Where a 3.5 mm PUR-sheathed cable leaves a robot tool, it needs protection against sharp bending and a 30 N tug. The exit is a flat face on an aluminium ring. Measured inward from that face and from the cable's axis: a notch 5.6 mm wide runs 10.6 mm in, with its floor 2.5 mm below the axis and its open top 4.8 mm above. A slot 3.2 mm wide and 12.2 long over its round ends crosses it, centred 4.6 mm in. The part is pushed in from the open top. A housing wall then closes over it; from 6.1 mm above the axis that wall's inner face stands 2.6 mm in from the exit face. Students handle the cable daily, indoors. The yearly need is 1,500.

The tug has to reach the ring without sliding along the sheath, so the relief is moulded over the cable in TPU, which bonds to PUR. The mould parts through the cable's axis.

Inside the ring, a neck 5.8 mm wide presses into the 5.6 mm notch over 9.3 mm of length, which keeps a sideways pull from tipping it. A flange 11 mm wide and 3.2 thick drops into the cross slot. Its edges are rounded, which leaves its two shoulders about 22 mm² of flat, so 30 N is only 1.4 MPa on the rubber. The flange rises 6.5 mm above the axis and so ends behind the closing wall.

Outside, the relief is 14.3 mm long and tapers from 9 to 8.5 mm. Four rows of grooves, 1.4 mm wide, cut round its corners and make it bend more easily. They leave a core 6.8 mm square, and a spine 2.2 mm wide on each side.

CAD program (CadQuery, mm):

```python
"""Strain relief. Moulded over the cable. X runs outward along the cable's axis from the ring's exit face, Y toward the notch's open top; the mould parts at Z = 0.

The constants that end in _X are counted from the ring's centre, RING_H and those that end in _Z from its underside.
"""

from math import radians, tan
import cadquery as cq

RING_H = 10.8
PAD_X = 33.3
CABLE_D, CABLE_Z = 3.5, 6
RELIEF_LONG, RELIEF_ROOT, RELIEF_TIP, RELIEF_WIDE = 14.3, 9, 8.5, 9
RELIEF_SLOTS, RELIEF_SLOT, RELIEF_PITCH, RELIEF_FIRST, RELIEF_SPINE, RELIEF_CORE = 4, 1.4, 3.1, 2.8, 2.2, 6.8
NOTCH_X = 24
NOTCH_W = 5.6
NOTCH_Z = 3.5
NOTCH_GRIP = 0.1
RELIEF_FLANGE_X = 28.7
RELIEF_FLANGE_T = 3.2
RELIEF_FLANGE_W = 11
RELIEF_FLANGE_Z = 12.5
DRAFT = 1


low, back = NOTCH_Z - CABLE_Z, NOTCH_X - PAD_X
flange = (  # inner flange
    cq.Workplane("XY")
    .moveTo(RELIEF_FLANGE_X - PAD_X, low)
    .rect(RELIEF_FLANGE_T, RELIEF_FLANGE_Z - NOTCH_Z, centered=(True, False))
    .extrude(RELIEF_FLANGE_W / 2, taper=DRAFT)
    .faces(">Z").edges("|Y").fillet(1.2)
)
neck = (  # neck
    cq.Workplane("XY")
    .moveTo(back, low)
    .rect(0.1 - back, RING_H - NOTCH_Z, centered=False)
    .extrude(NOTCH_W / 2 + NOTCH_GRIP, taper=DRAFT)
)
body = (
    cq.Workplane("XY")
    .polyline([(0, -RELIEF_ROOT / 2), (RELIEF_LONG, -RELIEF_TIP / 2), (RELIEF_LONG, RELIEF_TIP / 2), (0, RELIEF_ROOT / 2)])
    .close()
    .extrude(RELIEF_WIDE / 2, taper=DRAFT)
    .faces(">Z").edges(cq.selectors.BoxSelector((1, -RELIEF_ROOT, 0), (RELIEF_LONG + 1, RELIEF_ROOT, RELIEF_WIDE)))
    .fillet(0.5)
)
relief = flange.union(neck).union(body)

spread = 2 * 4 * tan(radians(DRAFT))
for inner, floor in ((RELIEF_CORE, RELIEF_SPINE), (RELIEF_SPINE, RELIEF_CORE)):  # grooves round each corner leave a core, and a spine on each side
    width = RELIEF_SLOT + floor * tan(radians(DRAFT))
    groove = (
        cq.Workplane("XY", origin=(0, 0, floor / 2))
        .rect(width, 4)
        .workplane(offset=4)
        .rect(width + spread, 4 + spread)
        .loft(ruled=True)
    )
    for k in range(RELIEF_SLOTS):
        for s in (1, -1):
            relief = relief.cut(groove.translate((RELIEF_FIRST + k * RELIEF_PITCH, s * (inner / 2 + 2), 0)))

cable = cq.Workplane("YZ").circle(CABLE_D / 2).extrude(1.5 * RELIEF_LONG, both=True)
result = relief.mirror("XY", union=True).cut(cable)
```
